- Job: the ring on which a clamped underwater robot stands. It also passes spent gas from eight muscle lines to a cover beneath.
- Datum: centre of the top face, with legs at 0, 90, 180 and 270 degrees.
- Each leg: an M3 screw at radius 79.5 mm, and a 7.2 x 12 mm gasket, 2 mm thick, centred at radius 72, to be squeezed by a quarter.
- Muscle lines: two a leg, crossing the top face at radius 72, 2.1 mm to either side, and leaning 20 degrees inward going up. Each ends in a plug 3 mm across and 5 long, whose upper end lies 4 mm down the line. Gas reaches it by a 1.6 mm way.
- Cover below: sealing rings of 2 mm cord on mean diameters of 140 and 160, eight M3 screws each at radii 85 and 65, every 45 degrees from 22.5, and two 4 mm pegs at radius 65, at 90 and 270 degrees.
- Tank: four M4 studs at radius 61, midway between legs.
- Load: 200 N pull on one leg screw.
- Fresh water; robot under 500 g; 5 a year.

A metal ring would weigh heavily on a 500 g robot, and five a year pay for no mould, so I sinter it in PA12 and dip it in epoxy. The dip closes the pores and leaves a smooth underside for the two rings.

The ring is 7 mm thick. The threaded inserts need holes 5 mm deep, and 2 mm of floor then keeps these blind. That matters under the leg screws, which stand right over the outer ring's track.

The centre is open, and ears carry the cover's screws, the pegs and the tank studs, which saves weight. The gasket recesses are 1.5 mm deep, which squeezes 2 mm by a quarter.

Each plug's seat is reamed to 2.95 mm from below, along the leaning line, so a 3 mm plug that can spring holds itself. Above it the hole narrows to 1.6 mm, and that step stops the plug.

The part in CadQuery (millimetres):

```python
"""Base. The origin is the middle of its top."""

import math
import cadquery as cq

FIT = 0.2  # play on each side of a printed seat
LEAD_IN = 0.5
LEGS = 4
LEAN = 20
FOOT_SCREW_R = 79.5
PEG_D = 4
PEG_HEIGHT = 3
LINER_R = 72
LINER_Y = 2.1
LINER_BORE = 1.6
STOP_S = -4
STOP_SEAT_D = 2.95
BASE_R, BASE_T = 85, 7
BASE_INNER_R = 66.5
EAR_R = 5
COVER_SCREWS = 8
OUTER_SCREW_R = 85
INNER_SCREW_R = 65
CLAMP_R, CLAMP_HOLE, CLAMP_EAR_R = 61, 4.5, 6  # M4 clearance for the tank's clamp
GASKET_L = 12
GASKET_W = 7.2
GASKET_WEB = 1.8
GASKET_RECESS = 1.5
M3 = 3
INSERT_WALL = 0.5
M3_INSERT_L = 4
INSERT_ROOM = 1


def sin(angle):
    return math.sin(math.radians(angle))


def cos(angle):
    return math.cos(math.radians(angle))


INSERT_R = M3 / 2 + INSERT_WALL
INSERT_DEPTH = M3_INSERT_L + INSERT_ROOM

# The ring that base and cover share, with ears for their screws and pegs and for the tank's clamp.
base = (
    cq.Workplane("XY")
    .circle(BASE_R)
    .circle(BASE_INNER_R)
    .extrude(-BASE_T)
    .polarArray(OUTER_SCREW_R, 180 / COVER_SCREWS, 360, COVER_SCREWS)
    .circle(EAR_R)
    .extrude(-BASE_T)
    .polarArray(INNER_SCREW_R, 180 / COVER_SCREWS, 360, COVER_SCREWS)
    .circle(EAR_R)
    .extrude(-BASE_T)
    .polarArray(INNER_SCREW_R, 360 / LEGS, 360, 2)
    .circle(EAR_R)
    .extrude(-BASE_T)
    .polarArray(CLAMP_R + CLAMP_EAR_R, 180 / LEGS, 360, LEGS)
    .slot2D(4 * CLAMP_EAR_R, 2 * CLAMP_EAR_R)
    .extrude(-BASE_T)
    .polarArray(CLAMP_R, 180 / LEGS, 360, LEGS)
    .circle(CLAMP_HOLE / 2)
    .cutThruAll()
)

# Gasket recesses
gaskets = (
    cq.Workplane("XY")
    .polarArray(LINER_R, 0, 360, LEGS)
    .rect(GASKET_W + 2 * FIT, GASKET_L + 2 * FIT)
    .extrude(-GASKET_RECESS)
    .edges("|Z")
    .fillet(GASKET_WEB + FIT)
)
base = base.cut(gaskets)

# Inserts for the foot screws from above; inserts for the cover screws and peg holes from below
base = (
    base.polarArray(FOOT_SCREW_R, 0, 360, LEGS)
    .circle(INSERT_R)
    .cutBlind(-INSERT_DEPTH)
    .copyWorkplane(cq.Workplane("XY", origin=(0, 0, -BASE_T)))
    .polarArray(OUTER_SCREW_R, 180 / COVER_SCREWS, 360, COVER_SCREWS)
    .circle(INSERT_R)
    .cutBlind(INSERT_DEPTH)
    .polarArray(INNER_SCREW_R, 180 / COVER_SCREWS, 360, COVER_SCREWS)
    .circle(INSERT_R)
    .cutBlind(INSERT_DEPTH)
    .polarArray(INNER_SCREW_R, 360 / LEGS, 360, 2)
    .circle(PEG_D / 2 + FIT / 2)
    .cutBlind(PEG_HEIGHT + LEAD_IN)
)

# Two leaning liner bores at each leg, with seats for the end stops
stops = cq.Workplane(
    cq.Plane(origin=(LINER_R, 0, 0), xDir=(cos(LEAN), 0, sin(LEAN)), normal=(-sin(LEAN), 0, cos(LEAN)))
).workplane(offset=STOP_S)
liners = [(0, -LINER_Y), (0, LINER_Y)]
bores = stops.pushPoints(liners).circle(LINER_BORE / 2).extrude(BASE_T)
seats = stops.pushPoints(liners).circle(STOP_SEAT_D / 2).extrude(-BASE_T)
for leg in range(LEGS):
    azimuth = leg * 360 / LEGS
    base = base.cut(bores.rotate((0, 0, 0), (0, 0, 1), azimuth))
    base = base.cut(seats.rotate((0, 0, 0), (0, 0, 1), azimuth))

result = base
```
